Behind the side panel of a small delivery robot there is an 8.2 mm gap between the panel's inner face and a sheet-metal post. Outside the panel sits a flagpole socket, 62 mm across. Two M5 screws, 36 mm apart, run from the post through the gap and the 3 mm plastic panel into that socket.

Something must fill the gap so that the screws can be tightened without pulling the panel in, and so that the flagpole's moment, 7.7 N m at most, goes to the post. The post is flat over a width of 56 mm. The place is damp at times but out of the rain. 100 a year.

What counts here is stiffness in compression between two flat faces, so this is a solid disc: a slice of 6061-T6 round bar with two holes. Two loose sleeves would also fill the gap, but they would press on the plastic only round the screws. The disc spreads the clamping over most of the socket's face.

The slice is 8.2 mm thick, the full gap. A diameter of 50 mm stays on the post's 56 mm flat, clear of its bends, and still leaves 4 mm of metal outside each 5.5 mm hole. Bare aluminium will do in a damp place. Sawing and drilling need no tooling.

The model, in FreeCAD:

```python
"""Mast plate. It fills the room between the panel and the mast's post"""

import FreeCAD as App
import Part
from FreeCAD import Vector

HALF_W = 290
SKIN = 3
GLUE = 0.1
REBATE = 5
MAST_D = 62
MAST_BOLTS = 18
CLEAT_Y = 257
CLEAT_T = 3
CLEAT_BACK = HALF_W - REBATE - SKIN - GLUE - CLEAT_Y
POST_Y = CLEAT_Y + CLEAT_BACK - CLEAT_T - GLUE
MAST_PLATE_D, MAST_PLATE_T = MAST_D - 12, HALF_W - SKIN - POST_Y
CLEAR = {3: 3.4, 4: 4.5, 5: 5.5, 6: 6.6, 8: 9}


def rod(d, z0, z1, x=0, y=0):
    return Part.makeCylinder(d / 2, z1 - z0, Vector(x, y, z0))


def holes(points, d, depth):
    """Plain holes that go in from the places' faces."""
    return [rod(d, -depth, 0, x, y) for x, y in points]


plate = rod(MAST_PLATE_D, -MAST_PLATE_T, 0)
result = plate.cut(holes([(-MAST_BOLTS, 0), (MAST_BOLTS, 0)], CLEAR[5], MAST_PLATE_T))

Part.show(result)
```
